The underside of a wooden instrument box, 300 mm wide and 340 mm deep, is closed by two equal boards that meet near its centreline, and this is one of them; 600 are needed a year. The 16 mm walls stand on it and have pilot holes for 2.5 x 25 mm countersunk wood screws in the middle of their thickness: in the front and back walls at 25 and 110 mm from the centreline, and in the side wall at 60 mm either side of mid-depth. The box weighs 13.5 kg, stands on a shelf in salt spray, and may be slammed at 2 g.

The walls carry the instrument, so the board mainly has to close the box, stand flat and live with damp. It is painted mahogany, 10 mm thick, which leaves 15 mm of each screw in the wall.

It is 149 mm wide and 340 mm long. That stops 1 mm short of the centreline, so two boards leave a 2 mm seam. The seam gives the wood room to swell and lets spray drain out.

A router cuts the outline and the six holes from a flat blank held by vacuum. The holes are 2.8 mm and countersunk from below, so no screw head scratches the shelf. The two outer corners are rounded to 3 mm and the outer lower edges to 2 mm, because paint wears through first on a sharp edge. The seam edge stays square.

CAD program (FreeCAD, mm):

```python
"""Bottom board."""

import FreeCAD as App
import Part
from FreeCAD import Vector

BOX_W = 300
BOX_D = 340
WALL = 16
EDGE_R = 3
BOTTOM_T, BOTTOM_EDGE_R, SEAM = 10, 2, 2
CORNER_X = (BOX_W - WALL) / 2
END_X, END_Y, SIDE_Y = (25, 110), (BOX_D - WALL) / 2, (-60, 60)  # screws under the bottom
BOX_SCREW = (2.5, 25, 4.7, 1.5)
CLEARANCE = {2.5: 2.8, 3: 3.4, 4: 4.5}


def sink_d(screw):
    """The countersink in which the head lies flush."""
    return round(screw[0] + 2 * screw[3], 1)


BOARD_PLACES = [(x, s * END_Y) for s in (-1, 1) for x in END_X] + [(CORNER_X, y) for y in SIDE_Y]

board = Part.makeBox((BOX_W - SEAM) / 2, BOX_D, BOTTOM_T, Vector(SEAM / 2, -BOX_D / 2, 0))

# upright edges at the outer end
corners = [
    e
    for e in board.Edges
    if e.CenterOfMass.x > BOX_W / 2 - 0.01 and abs(e.CenterOfMass.z - BOTTOM_T / 2) < 0.01
]
board = board.makeFillet(EDGE_R, corners)

# edges of the underside, except at the seam
rim = [e for e in board.Edges if e.CenterOfMass.z < 0.01 and e.CenterOfMass.x > SEAM / 2 + 0.01]
board = board.makeFillet(BOTTOM_EDGE_R, rim)

# countersunk screw holes from below
hole_r = CLEARANCE[BOX_SCREW[0]] / 2
sink_r = sink_d(BOX_SCREW) / 2
holes = []
for x, y in BOARD_PLACES:
    holes.append(Part.makeCylinder(hole_r, BOTTOM_T, Vector(x, y, 0)))
    holes.append(Part.makeCone(sink_r, 0, sink_r, Vector(x, y, 0)))  # 90 degrees
board = board.cut(holes)

result = board
Part.show(result)
```
